The right drive wheel of a floor robot hangs on a swinging gear case. Design the case; a separate cover closes it at z 13. In mm: x ahead of the axle, y above the floor, z outboard from the case's inner face.

- Axle (0, 32.5): bush 11 x 6, gear 25 across. The hub's hair ring, 21 across, ends at z -2.
- Pivot (49, 23): 4 mm pin.
- Motor (45, 43), inboard: can 24.4 across, boss 6.4, two M3 screws 17 apart.
- Gear pins, 2 mm: (16.6, 34.8), (30.2, 31.2), (40.4, 33.6).
- Spring at (56, 65.5), z 8, pulling rearward with 8 N.
- Switch plunger at x 41, z -7.5, pressed 34.3 from the pivot. It stays pressed for the first 21 mm of wheel drop, then releases.

The arm drops 29°. Wheel torque peaks at 0.6 N m. 50,000 a year.

One ABS moulding is both gear case and suspension arm, so motor, gears and axle keep their distances while the wheel swings. Its outline is a belt round axle, pivot and motor, with a 1.5 mm floor and walls of 1.6 to 1.8 mm.

The bush sits in a boss that reaches inboard, which leaves the case's depth to the gears. Bosses take the gear pins 2.7 to 6.2 mm deep. A 6.5 mm hole centres the motor by its boss.

The spring's post is 3.5 mm thick. Alone it would carry 8 N x 6.5 mm / 4.2 mm³ = 12 MPa for life, which is much for ABS, so it runs on into the cover, which catches its end if it creeps.

A cam at constant radius round the pivot keeps the switch pressed, then ramps inward. A ring 25 mm inside and 5 mm high laps the hub's ring by 3 mm and keeps hair from the axle.

CAD program (build123d, mm):

```python
"""Right arm. The gear case, which is the suspension arm."""

import math
from build123d import *

THIN = 1.5
DRAFT, TALL_DRAFT = 1.0, 0.55
PILOT = 2.3
SMALL_BOSS = 4.8
SMALL_PILOT = 1.75
FINE, COARSE, PINION, GEAR_PIN = 0.5, 0.8, 12, 2
PIN_PRESS_ABS = GEAR_PIN - 0.02
WHEEL_TEETH = (30, 44, 30)
TYRE_D = 65
AXLE = (0, TYRE_D / 2)
PIVOT = (49, 23)
WHEEL_MOTOR = (45, 43)
HORN = (56, 65.5)
ARM_DEPTH = 13
ARM_END_R = 15
ARM_RIB = (3, 19.2)
PIVOT_D = 4
PIN_TOP, WHEEL_PINS, GEAR_RECESS = 15.2, (18, 14, 14), 2  # depth of their ends in the arm; lengths, from the third gear to the first
PIN_GRIP = 2.8  # the straight foot of each pin's seat, under a tapered lead; the first gear's shallow seat keeps 2.2
CAM_R, CAM_DWELL, CAM_END = 34.3, (107, 81), (31, 72)  # about the pivot: the drop switch stays pressed for the first 21 mm of drop
ARM_SCREWS = [(28, 47), (36.5, 21.8), (8.3, 46.6)]
POST_D = 3.5


def polar(r, angle, about=(0, 0)):
    return about[0] + r * math.cos(math.radians(angle)), about[1] + r * math.sin(math.radians(angle))


def bearing(a, b):
    return math.degrees(math.atan2(b[1] - a[1], b[0] - a[0]))


def disc(d, *at):
    with BuildSketch() as s:
        with Locations(*(at or [(0, 0)])):
            Circle(d / 2)
    return s.sketch


def outline(points, r=0):
    with BuildSketch() as s:
        turn = sum(a[0] * b[1] - b[0] * a[1] for a, b in zip(points, [*points[1:], points[0]]))
        Polygon(*(points if turn > 0 else points[::-1]), align=None)
        if r:
            fillet(s.vertices(), r)
    return s.sketch


def hull(*circles):
    """The outline of a belt round circles (centre, radius), taken anticlockwise."""
    pairs = list(zip(circles, [*circles[1:], circles[0]]))
    normals = [bearing(a, b) - math.degrees(math.acos((ra - rb) / math.dist(a, b))) for (a, ra), (b, rb) in pairs]
    with BuildSketch() as s:
        with BuildLine():
            for k, ((a, ra), (b, rb)) in enumerate(pairs):
                CenterArc(a, ra, normals[k - 1], (normals[k] - normals[k - 1]) % 360)
                Line(polar(ra, normals[k], a), polar(rb, normals[k], b))
        make_face()
    return s.sketch


def prism(sketch, z0, z1, draft=0, plane=Plane.XY):
    """The sketch drawn from z0 to z1; it narrows by the draft on the way."""
    solids = []
    for face in sketch.faces():
        solid = Solid.extrude(Pos(0, 0, z0) * face, (0, 0, z1 - z0))
        if draft:
            sides = [f for f in solid.faces() if f.bounding_box().size.Z > abs(z1 - z0) / 2]
            solid = solid.draft(sides, Plane((0, 0, z0), z_dir=(0, 0, z1 - z0)), draft)
        solids.append(plane.location * solid)
    return solids[0] if len(solids) == 1 else Part(solids)


def pad(sketch, z0, z1, draft=0, plane=Plane.XY):
    add(prism(sketch, z0, z1, draft, plane))


def pocket(sketch, z0, z1, draft=0, plane=Plane.XY):
    add(prism(sketch, z0, z1, draft, plane), mode=Mode.SUBTRACT)


def turned(profile, at=(0, 0)):
    """A profile of (radius, z) points, or a sketch of one, revolved about an upright axis."""
    with BuildPart() as p:
        with BuildSketch(Plane.XZ):
            add(outline(profile) if isinstance(profile, list) else profile)
        revolve(axis=Axis.Z)
    return Pos(*at) * Rot(0, 0, -90) * p.part


def lean(height, draft=TALL_DRAFT):
    return height * math.tan(math.radians(draft))


def bores(spots, mouth, end, d, draft=0):
    """Holes with a lead-in at their mouth."""
    way = math.copysign(0.4, end - mouth)
    hole = turned([(0, mouth), (d / 2 + 0.3, mouth), (d / 2, mouth + way), (d / 2 - lean(abs(end - mouth), draft), end), (0, end)])
    add([Pos(*at) * hole for at in spots], mode=Mode.SUBTRACT)


def pilots(spots, mouth, end, d=PILOT):
    """Blind holes for thread-forming screws."""
    bores(spots, mouth, end, d, TALL_DRAFT)


FIRST_STEP = FINE * (WHEEL_TEETH[0] + PINION) / 2
THIRD_AT = polar(COARSE * (WHEEL_TEETH[2] + PINION) / 2, 8, AXLE)
SECOND_AT = polar(FINE * (WHEEL_TEETH[1] + PINION) / 2, -15, THIRD_AT)
FIRST_AT = polar(FIRST_STEP, bearing(SECOND_AT, WHEEL_MOTOR) - math.degrees(math.acos(math.dist(SECOND_AT, WHEEL_MOTOR) / 2 / FIRST_STEP)), SECOND_AT)
WHEEL_SHAFTS = [AXLE, THIRD_AT, SECOND_AT, FIRST_AT, WHEEL_MOTOR]
WHEEL_MOTOR_TURN = bearing(FIRST_AT, WHEEL_MOTOR) + 90
WHEEL_FACE = (6.4, 17, 3)


def face_screws(face, centre=(0, 0), turn=0):
    return [polar(face[1] / 2, turn + k * 180, centre) for k in range(2)]


def motor_seat(face, centre, turn, mouth, end):
    """The pilot that centres a motor by its boss, and the holes of its screws."""
    bores([centre], mouth, end, face[0] + 0.1)
    pocket(disc(face[2] + 0.2, *face_screws(face, centre, turn)), mouth, end)


def arm_plan(less=0):
    return hull((AXLE, ARM_END_R - less), (PIVOT, 4.5 - less), (WHEEL_MOTOR, 14 - less))


def horn_plan():
    return hull((WHEEL_MOTOR, 8), (HORN, 3.5))


def cam_plan(inner=None):
    """A dwell about the pivot, then a ramp; with inner, the web that carries it."""
    start, knee = CAM_DWELL
    dwell = (disc(2 * CAM_R, PIVOT) - disc(2 * (inner or CAM_R - 1.4), PIVOT)) & outline([PIVOT, polar(60, start, PIVOT), polar(60, knee, PIVOT)])
    return dwell + outline([polar(CAM_R, knee, PIVOT), polar(*CAM_END, PIVOT), polar(inner or CAM_END[0] - 1.7, CAM_END[1], PIVOT), polar(inner or CAM_R - 1.4, knee, PIVOT)])


tops = (1.9, 5.4 + GEAR_RECESS, 1.9 + GEAR_RECESS)  # of the bosses under the three gears
with BuildPart() as p:
    pad(arm_plan() + disc(5, ARM_RIB), 0, ARM_DEPTH, TALL_DRAFT)
    pad(horn_plan() + cam_plan(25), 0, THIN)
    pocket(arm_plan(THIN + 0.3), THIN, ARM_DEPTH, -TALL_DRAFT)
    pad(disc(SMALL_BOSS, *ARM_SCREWS) + disc(8, PIVOT), 0, ARM_DEPTH, TALL_DRAFT)
    pad(disc(POST_D, HORN), THIN, ARM_DEPTH + THIN, TALL_DRAFT)  # for the spring; the cover holds its end
    pad(disc(14.4, AXLE), 0, -6, DRAFT)  # seat of the bush
    pad(disc(28, AXLE) - disc(25, AXLE), 0, -5, DRAFT)  # labyrinth ring
    pad(disc(6, THIRD_AT), 0, PIN_TOP - WHEEL_PINS[0] - 1.2, DRAFT)
    pad(cam_plan(), 0, -10, TALL_DRAFT)
    for at, top, length in zip(WHEEL_SHAFTS[1:4], tops, WHEEL_PINS):
        pad(disc(4.4, at), THIN, top, DRAFT)
        foot = PIN_TOP - length
        taper = max(top - foot - PIN_GRIP, 0.5)
        bores([at], top, top - taper, PIN_PRESS_ABS + 2 * lean(taper), TALL_DRAFT)
        pocket(disc(PIN_PRESS_ABS, at), top - taper, foot)
    bores([PIVOT], 0, ARM_DEPTH, PIVOT_D + 0.15, -TALL_DRAFT)
    pocket(disc(11.02, AXLE), THIN, THIN - 6, TALL_DRAFT)
    pocket(disc(9, AXLE), THIN - 6, -6)
    motor_seat(WHEEL_FACE, WHEEL_MOTOR, WHEEL_MOTOR_TURN, 0, THIN)
    pilots(ARM_SCREWS, ARM_DEPTH, ARM_DEPTH - 9, SMALL_PILOT)

result = p.part
```
